Needed: the guide for a tensioner spring inside the track loop of a ground robot, 800 a year.

Two fixed lugs carry it. Each is 8 mm thick with a 12.5 mm hole, and their outer faces are 177 mm apart. Between them sit a die spring with a 12.5 mm bore and a moving plate with a dry polymer bush, whose bore will follow your size. The plate slides up to 34 mm and, at full squeeze, pushes sideways with about 0.75 kN, 47 mm from the rear lug's outer face.

The guide goes in endwise through lugs, plate and spring, must stay put under vibration, and has to come out again in a field workshop. In line with it stand the wheels' rocker arms, 35 mm beyond the front lug and 59 mm beyond the rear one when level; the rear pair of wheels is fitted after the guide and can be unbolted with its arms. It is splashed with mud all its life and never greased.

The bush runs dry on this surface, so rust would wear it out and a coating would wear off. Bright 12 mm bar in stainless 304 needs neither, and it is sawn to 191 mm with no turning.

At full squeeze the side force bends it between the lugs: 750 N × 43 × 126 / 169 = 24 N m, or 142 MPa. A 10 mm rod would reach 245 MPa, above what soft 304 is sure to bear, so I use all that the spring's bore allows.

The rod stands 7 mm out of each lug. A 3 mm cross hole 5 mm from each end takes a spring pin, which sits 0.5 mm off the lug. That leaves 3.5 mm of metal outside the hole. The rocker arm behind the rod leaves it 52 mm of the 184 mm that it must travel, so the rear wheels come off first, with their arms. With the front pin driven out, the rod then draws free to the rear, and it has no threads to clog.

The part in build123d (millimetres):

```python
"""Recoil rod, along z from its rear end, which stands 7 mm outside the rear lug's outer face."""

from build123d import *

TENSION = (-24, 21)  # travel of the rear wheels' carrier, which squeezes the springs
RECOIL = (-13, TENSION[1])  # stroke of the springs
RECOIL_FITTED = 138
RECOIL_X = -116
RECOIL_BAR_T = 10
ROD_LUG_T = 8
ROD_D = 12
ROD_END = 7
ROD_LUGS_X = (RECOIL_X + RECOIL[0] - RECOIL_BAR_T - ROD_LUG_T, RECOIL_X + RECOIL_FITTED)
ROD_L = ROD_LUGS_X[1] - ROD_LUGS_X[0] + ROD_LUG_T + 2 * ROD_END
PIN_D = 3
PLANES = {"X": (Plane.YZ, 1), "Y": (Plane.XZ, -1), "Z": (Plane.XY, 1)}


def bosses(across, spots, d, start, end, mode=Mode.ADD):
    plane, way = PLANES[across]
    with BuildSketch(plane.offset(way * start)) as circles:
        with Locations(*spots):
            Circle(d / 2)
    extrude(circles.sketch, amount=end - start, dir=plane.z_dir * way, mode=mode)


def holes(across, spots, d, start, end):
    bosses(across, spots, d, start, end, Mode.SUBTRACT)


MIDDLE = [(0, 0)]
ROD_PINS = (ROD_END - PIN_D / 2 - 0.5, ROD_L - ROD_END + PIN_D / 2 + 0.5)

with BuildPart() as piece:
    bosses("Z", MIDDLE, ROD_D, 0, ROD_L)
    holes("Y", [(0, z) for z in ROD_PINS], PIN_D, -ROD_D, ROD_D)

result = piece.part
```
